- Lower half of the case of a hand-held water gun: holds valve and trigger, forms half the handle, guards the fingers. 50,000 a year.
- Datum: outlet axis at the case's front, in the seam plane; x up, y back.
- Valve: 10 mm trunnion at (-6.5, 79.4), 9.5 to 14 mm from the seam, 500 N; body up to 25 mm across at (7.1, 100.4), its axis running up and back at 33° to y.
- Outlet: 16.5 mm neck; 20.64 mm hexagon at y 18 to 29, must not turn.
- Inlet: 12.7 mm tube from (7.1, 100.4), running down and back at 57° to y; 16.5 mm neck 129.5 to 147 mm along; 22.2 mm hexagon 147 to 164 mm along.
- Trigger: 20 mm wide; 5 x 30 pivot pin at (-15.8, 45.0), 450 N an end; finger face from (-56, 93) to (-151, 99).
- Grip front: line (-27, 106) to (-124, 163.5); takes 400 N from the safety catch.
- A 1.8 mm soft layer covers the grip's back.
- Side panel: 1.8 mm thick over its ribs, flush in the outer face from y 22.9 to 105, staked by 2.5 mm pegs at (16, 38), (21, 72) and (1, 100).
- Upper half, held by seven 3.5 x 16 mm screws, rests on their bosses; its edge stops 0.5 mm short of the seam.
- At most 21 mm deep from the seam; metal inside reaches 150 °C.

The case carries no water, only the hand and the valve's reactions, so I mould it in PA6-GF30 with 2.4 mm walls (2.1 mm behind the side panel) and 1.5° draft, everything pulled square to the seam.

The trunnion stands in a 15 mm collar tied to the walls by ribs; 500 N on 10 x 4.4 mm is 11 MPa. The pivot pin sits in a blind socket, so closing the case traps it. Ribs cradle the tube with 0.3 mm all round, leaving trunnion and outlet to locate the valve, while flat-sided beds stop both hexagons turning.

The whole guard belongs to this half, 21 mm wide and 4.4 mm thick, so no seam runs along it and it needs no screws of its own. Seven 7.5 mm bosses with 3 mm pilot holes take thread-forming screws. Their spigots, and a lip along the seam, rise 2 mm to locate the other half. The wall steps in under the soft layer, so the layer ends flush.

CAD program (build123d, mm):

```python
"""Lower shell."""

from functools import cache
from math import cos, radians, sqrt, tan
from build123d import *

NPT_DEEP = 13.5
TUBE = 12.7
DRILLED = 21
HALF = 18.5
WALL = 2.4
DRAFT = 1.5
GUARD_HALF, GUARD_THICK = 10.5, 4.4
HORN = GUARD_HALF + 0.3
HEAD = [(-20.5, 0, 3.5, 3, 3, HALF), (7, -0.5, 8, 3.5, 4, HALF), (21.5, 0.5, 4.5, 7.5, 10, HALF), (27.5, 15, 6, 10, 12, HALF),
        (39, 48, 25, 11, 13, HALF), (45, 94, 22, 12, 15, HALF)]
BACK = [(40, 140, 22, 13, 15, HALF), (6, 152, 16, 11, 14, HALF), (-25, 138, 14, 11, 13, HALF), (-61, 172, 30, 12, 14, HALF),
        (-90, 187, 9, 9, 11, HALF), (-99, 207, 9, 6, 7, HALF)]
FOOT_HORN = [(-147, 157, 5, 3, 3, HALF), (-159.5, 137.5, 0, 1.5, 2, HORN), (-153, 133.5, 0, 1.5, 2, HORN), (-141, 148, 4, 3, 3, HALF)]
WINDOW = [(-124, 163.5, 12, 5, 7, HALF), (-27, 106, 22, 7, 9, HALF), (-27.5, 59, 14, 2.5, 3, HALF)]
CHIN_HORN = [(-35, 38, 4, 1.5, 2, HALF), (-49.5, 39.5, 0, 1.5, 2, HORN), (-52.5, 32.5, 0, 1.5, 2, HORN), (-39, 26.5, 4, 2, 2.5, HALF),
             (-24.5, 18, 12, 3, 3, HALF)]
SHELL, HANDLE = HEAD + BACK + FOOT_HORN + WINDOW + CHIN_HORN, BACK + WINDOW[:2]
GUARD = [(-49.5, 33.8, 0), (-115, 62, 400), (-177.5, 99.5, 14), (-156.2, 138.2, 0)]  # centre line: x, y, radius
GUARD_ROOT = [(-49, 39.3, 0), (-58, 39.3, 0), (-50, 35, 0)]  # gusset under the seam
LIP = 1.3
LIP_HIGH = 2
RIB, RIB_DRAFT = 1.7, 0.6
SCREWS = [(-14, 10.5, 185), (16, 10.5, -20), (-19, 96.5, 165), (32.5, 86, -5), (26, 135.5, 45),  # x, y, direction of the boss's tie rib
          (-99.5, 192, 135), (-130.5, 164, 135)]  # these two lie on the far slopes
BOSS = 7.5
PILOT = 3
GROOVE_START, GROOVE_STEP, GROOVE_LENGTHS, GROOVE_WIDE, GROOVE_DEEP = (3.5, 111.5), (5, -5.5), (27, 25, 22, 18, 13), 3.5, 1.5
LINING = [(-13, 84, 3), (17, 12, 2), (31, 50, 30), (35, 104, 20), (25, 134, 4), (-2, 116, 6)]  # under dish and grooves
TRIGGER_SLOT = [(-45, 39.5, 0), (-22, 39.5, 0), (-22, 82, 0), (-45, 82, 0)]
PANEL = [(-7.5, 83.5, 2), (17, 19.5, 1.5), (24.5, 48, 80), (27.5, 76, 4), (-0.5, 107, 2)]
PANEL_THICK, PANEL_RIB, DISH_SLOPE = 1.5, 0.3, 67
DISH_FLOOR = HALF - PANEL_THICK - PANEL_RIB
PEGS = [(16, 38), (21, 72), (1, 100)]
PEG = 2.5
CEILING = HALF - WALL - GROOVE_DEEP
GRIP_ZONE, GRIP_THICK = [(-21, 158, 0), (-80, 204, 0), (-99, 174, 6), (-53, 135, 80), (-34, 125, 8), (-20, 134, 6)], 1.8
RAKE, CROSS_Y, CROSS = 33, 89.5, -13  # valve axis against the outlet axis, and where the two cross
BARREL = 21
NECK = 15.5
BELLY, BELLY_PLAY = 25, 2  # the barrel swells round the chamber, where the inlet crosses it
BELLY_SHAPE = [(NECK, -17), (18.5, -13.5), (BELLY, -10.5), (BELLY, 10.5), (BARREL, 14)]  # diameter, place along the valve
INLET_FACE = 34
TRUNNION = 10
TRUNNION_AT = -25
TRUNNION_FROM = 9.5
SEAT_BORE = 6
SEAT_FACE = -5
BALL = 7.94
FREE_PLAY = 0.35
PIN_LONG = 50
CUP = 3.2
CUP_SLOPE = 15
CUP_DEEP = CUP / 2 * tan(radians(CUP_SLOPE))
BALL_AT = SEAT_FACE + sqrt(BALL**2 - SEAT_BORE**2) / 2
PIN_END = BALL_AT - BALL / 2 / cos(radians(CUP_SLOPE)) + CUP_DEEP - PIN_LONG
OUTLET_HEX = 20.637
TAIL = 16.5
KEY_FROM = 19
KEY_TO = 28
INLET_HEX, INLET_HEX_LONG, INLET_LONG, INLET_AT = 22.225, 17, NPT_DEEP + DRILLED, 164  # its flats stand out for a spanner
GRIP_RIBS, KEY_RIBS = (36, 60, 88, 112, 134), (KEY_FROM + 1.5, KEY_TO - 1.5)
SEAT_PLAY, CRADLE_PLAY = 0.2, 0.6  # trunnions and outlet locate the valve; the inlet lies loose in its cradles
COLLAR, COLLAR_FOOT, TIE_FOOT = TRUNNION + 5, TRUNNION_FROM + SEAT_PLAY / 2, 11.3  # round each trunnion
VALVE = Pos(0, CROSS_Y) * Rot(0, 0, -RAKE) * Pos(0, -CROSS)  # the body's frame: y along the valve, -x down the grip
ON_VALVE, ON_INLET = Rot(-90, 0, 0), Rot(0, -90, 0)  # z along each bore of the body
TRIGGER_HALF = 10
DOWEL = 5
PIVOT_LONG = 30
PIVOT_PLAY = 0.2
ARM = 11
STRIKER, PIVOT = ((VALVE * Pos(x, PIN_END - FREE_PLAY - DOWEL / 2)).position for x in (0, ARM))
HUB_Y = 38.5
STOP_X = -26.5
SLOT_HALF = TRIGGER_HALF + 0.6


def section(*points):
    """Half a round piece, from (diameter, z) points."""
    return Face(Wire.make_polygon([(d / 2, 0, z) for d, z in points]))


def turned(*points):
    return Solid.revolve(section(*points), 360, Axis.Z)


def rounded(shape, corners):
    for x, y, radius in corners:
        if radius:
            shape = shape.fillet_2d(radius, [shape.vertices().sort_by_distance((x, y, 0))[0]])
    return shape


def plan(corners, grow=0.0):
    """A flat outline from (x, y, radius) corners."""
    face = rounded(Face(Wire.make_polygon([c[:2] for c in corners])), corners)
    return Face(face.outer_wire().offset_2d(grow)) if grow else face


def disc(x, y, d):
    return Pos(x, y) * Face(Wire.make_circle(d / 2))


def drafted(face, z0, z1, draft=RIB_DRAFT):
    """An outline drawn from z0 to z1, narrowing as it goes."""
    face = face if face.normal_at().Z * (z1 - z0) > 0 else -face
    return Solid.extrude_taper(Pos(0, 0, z0) * face, (0, 0, z1 - z0), draft)


def contour(rows, insets, heights):
    """Control points of each corner and side of a plan, with every corner moved in and lifted by its own amounts."""
    corners, moved, spans = [Vector(r[:2]) for r in rows], [], []
    for i, p in enumerate(corners):
        a, b = (Vector(0, 0, 1).cross(v.normalized()) for v in (p - corners[i - 1], corners[(i + 1) % len(rows)] - p))
        moved.append(p + (a + b) * (insets[i] / (1 + a.dot(b))) + Vector(0, 0, heights[i]))
    for i, (p, q) in enumerate(zip(moved[-1:] + moved, moved)):
        length = max((corners[i] - corners[i - 1]).length, rows[i - 1][2] + rows[i][2])
        spans.append([p + (q - p) * (rows[i - 1][2] / length), q - (q - p) * (rows[i][2] / length)])
    runs = [run for i, span in enumerate(spans) for run in ([spans[i - 1][1], moved[i - 1], span[0]], span)]
    return [run for run in runs if (run[0] - run[-1]).length > 1e-6]


def rim(inset, rows=SHELL):
    """The shells' outline at the seam."""
    return Wire([Edge.make_bezier(*run) for run in contour(rows, [inset] * len(rows), [0] * len(rows))])


def skin(rows, inset=0.0, base=0.0):
    """Half a moulded body: drafted flanks, rounded edges and a flat crown that ramps down at each horn."""
    slope, tops = tan(radians(DRAFT)), [r[5] - inset for r in rows]
    shoulders = [r[5] - max(r[4], inset + 0.5) for r in rows]
    foot, shoulder, knee = (contour(rows, [inset + z * slope for z in zs], zs) for zs in ([base] * len(rows), shoulders, tops))
    crown = contour(rows, [max(r[3], inset + 0.5) + z * slope for r, z in zip(rows, tops)], tops)
    patches = [*zip(foot, shoulder), *zip(shoulder, knee, crown)]
    ramps = [run for run in crown if min(p.Z for p in run) < max(tops) - 1e-6]
    flat = [run for run in crown if run not in ramps]
    for i in range(0, len(ramps), 5):
        patches += [(ramps[i], ramps[i + 4][::-1]), (ramps[i + 1], ramps[i + 3][::-1])]
        flat.append([ramps[i][0], ramps[i + 4][-1]])
    caps = [Face(Wire([Edge.make_bezier(*run) for run in runs])) for runs in (foot, flat)]
    return Solid(Shell(caps + [Face.make_bezier_surface(patch) for patch in patches]))


def grip_zone(grow=0.0):
    return drafted(plan(GRIP_ZONE, grow), HALF + 1, -4, DRAFT)


def grip_layer(depth, grow=0.0):
    """The back of the grip, down to a depth under its surface."""
    return grip_zone(grow) - skin(HANDLE, depth, -5)


def lip(outer, inner, high, overrun):
    """A band along the seam, between two depths under the wall's face; under the soft grip it steps in with the wall."""
    def band(rows, step):
        return Solid.extrude(Face(rim(outer + step, rows), [rim(inner + step, rows)]), (0, 0, high))

    return band(SHELL, 0) - grip_zone(4 - overrun), band(HANDLE, GRIP_THICK) & grip_zone(1 + overrun)


def hexagon(across_flats, z0, z1):
    """A bed for a hexagon, with upright flats; z is its axis."""
    return Solid.extrude(Face(Wire.make_polygon([Vector(0, across_flats / sqrt(3), z0).rotate(Axis.Z, 60 * i) for i in range(6)])), (0, 0, z1 - z0))


def notches():
    """Openings in the seam: the trigger's slot, and the beds of tube and fittings, which stop both hexagons turning."""
    foot, shoulder = INLET_AT - INLET_LONG - 1, INLET_AT - INLET_HEX_LONG - 1
    outlet = turned((0, -3), (TAIL + SEAT_PLAY, -2), (TAIL + SEAT_PLAY, KEY_FROM + 1), (0, KEY_FROM + 1))
    inlet = turned((0, INLET_FACE), (TUBE + CRADLE_PLAY, INLET_FACE), (TUBE + CRADLE_PLAY, foot), (TAIL + CRADLE_PLAY, foot),
                   (TAIL + CRADLE_PLAY, shoulder + 1), (0, shoulder + 1))
    return [drafted(plan(TRIGGER_SLOT), 0, SLOT_HALF, 3),
            ON_VALVE * outlet, ON_VALVE * hexagon(OUTLET_HEX + SEAT_PLAY, KEY_FROM, KEY_TO),
            VALVE * ON_INLET * inlet, VALVE * ON_INLET * Rot(0, 0, 90) * hexagon(INLET_HEX + CRADLE_PLAY, shoulder, INLET_AT + 5)]


def rib(place, length, down_to=0.0, thick=RIB):
    return place * drafted(Face.make_rect(length, thick), HALF, down_to)


def half_shell(boss):
    """What both shells share, with its crown toward +z."""
    inside = [drafted(disc(x, y, boss), HALF, 0) for x, y, _ in SCREWS]
    inside += [rib(Pos(x, y) * Rot(0, 0, way) * Pos(8, 0), 14) for x, y, way in SCREWS]
    inside += [rib(VALVE * Pos(-at, 0) * Rot(0, 0, 90), 70) for at in GRIP_RIBS]
    inside += [rib(Pos(0, y), 80) for y in KEY_RIBS]
    inside += [rib(Pos(side * (OUTLET_HEX + RIB) / 2, sum(KEY_RIBS) / 2) * Rot(0, 0, 90), KEY_RIBS[1] - KEY_RIBS[0]) for side in (1, -1)]
    inside += [rib(VALVE * Pos(0, TRUNNION_AT) * Rot(0, 0, way), length, TIE_FOOT) for way, length in ((0, 34), (90, 56))]
    inside += [VALVE * drafted(disc(0, TRUNNION_AT, COLLAR), HALF, COLLAR_FOOT),
               rib(Pos(STOP_X, (HUB_Y + KEY_RIBS[1]) / 2 + 0.1) * Rot(0, 0, 90), HUB_Y - KEY_RIBS[1], thick=2.1),  # the trigger rests on it
               rib(Pos(STOP_X, PIVOT.Y - 5) * Rot(0, 0, 90), 10, SLOT_HALF), rib(Pos(PIVOT.X - 12, PIVOT.Y), 20, SLOT_HALF),  # ties of stop and pivot
               drafted(disc(PIVOT.X, PIVOT.Y, 2 * DOWEL + 1), HALF, TRIGGER_HALF + 0.3),
               drafted(plan(LINING), HALF, CEILING, DRAFT), grip_layer(GRIP_THICK + WALL, WALL)]
    belly = turned((0, BELLY_SHAPE[0][1]), *[(d + BELLY_PLAY, at) for d, at in BELLY_SHAPE], (0, BELLY_SHAPE[-1][1]))
    with BuildPart() as shell:
        add(skin(SHELL))
        add(skin(SHELL, WALL, -1).cut(*inside), mode=Mode.SUBTRACT)
        add([*notches(), VALVE * drafted(disc(0, TRUNNION_AT, TRUNNION + SEAT_PLAY + 0.1), TRUNNION_FROM, CEILING), grip_layer(GRIP_THICK)], mode=Mode.SUBTRACT)
        add(VALVE * ON_VALVE * belly, mode=Mode.SUBTRACT)  # the collar's tie steps back over the valve body
        add(drafted(plan(PANEL, 0.2), DISH_FLOOR, HALF + 0.2, -DISH_SLOPE), mode=Mode.SUBTRACT)
        with BuildSketch(Plane.XY.offset(HALF + 0.2)):
            for i, length in enumerate(GROOVE_LENGTHS):
                with Locations(Pos(Vector(GROOVE_START) + Vector(GROOVE_STEP) * i) * Rot(0, 0, 45) * Pos(length / 2, 0)):
                    SlotOverall(length, GROOVE_WIDE)
        extrude(amount=-GROOVE_DEEP - 0.2, taper=10, mode=Mode.SUBTRACT)
        with Locations(*[(x, y, DISH_FLOOR) for x, y in PEGS]):
            Cylinder(PEG / 2 + 0.1, 6, mode=Mode.SUBTRACT)
        with Locations(PIVOT):
            Cylinder((DOWEL + PIVOT_PLAY / 2) / 2, PIVOT_LONG + 0.6, mode=Mode.SUBTRACT)
    return shell.part


def guard():
    """The trigger guard at its full width; over the seam its ends stop short of the upper shell's horns."""
    path = rounded(Wire.make_polygon([p[:2] for p in GUARD], close=False), GUARD)
    mid, edge = GUARD_THICK / 2, GUARD_THICK / 2 - GUARD_HALF * tan(radians(DRAFT))
    bar = plan([(mid, 0, 0), (edge, GUARD_HALF, 1.6), (-edge, GUARD_HALF, 1.6), (-mid, 0, 0), (-edge, -GUARD_HALF, 1.6), (edge, -GUARD_HALF, 1.6)])
    with BuildPart() as part:
        sweep(Plane(path @ 0, Vector(0, 0, 1).cross(path % 0), path % 0) * bar, path)
        add(drafted(plan(GUARD_ROOT), 0, 1.6 - GUARD_HALF, 1))
        for horn in (FOOT_HORN, CHIN_HORN):
            a, b = Vector(horn[1][:2]), Vector(horn[2][:2])
            add(drafted(Plane((a + b) / 2, b - a) * Pos(0, 3) * Face.make_rect(14, 6.8), GUARD_HALF + 1, 0, 1), mode=Mode.SUBTRACT)
    return part.part


@cache
def make_lower_shell():
    foot = (VALVE * Pos(INLET_HEX_LONG - 4 - INLET_AT, 0)).position
    lip_gaps = [drafted(face, -1, 3, -3) for face in (disc(0, 0, TAIL + 2), disc(foot.X, foot.Y, INLET_HEX + 6), plan(TRIGGER_SLOT, 0.5))]
    with BuildPart() as shell:
        add(half_shell(BOSS).mirror(Plane.XY))
        add(guard())
        add([band.cut(*lip_gaps) for band in lip(LIP, WALL - 0.05, LIP_HIGH, 0)])
        with Locations(*[s[:2] for s in SCREWS]):
            Cylinder(BOSS / 2 - 0.3, 2 * LIP_HIGH)
        add([drafted(disc(x, y, PILOT), LIP_HIGH, 3 - HALF) for x, y, _ in SCREWS], mode=Mode.SUBTRACT)
    return shell.part


result = make_lower_shell()
```
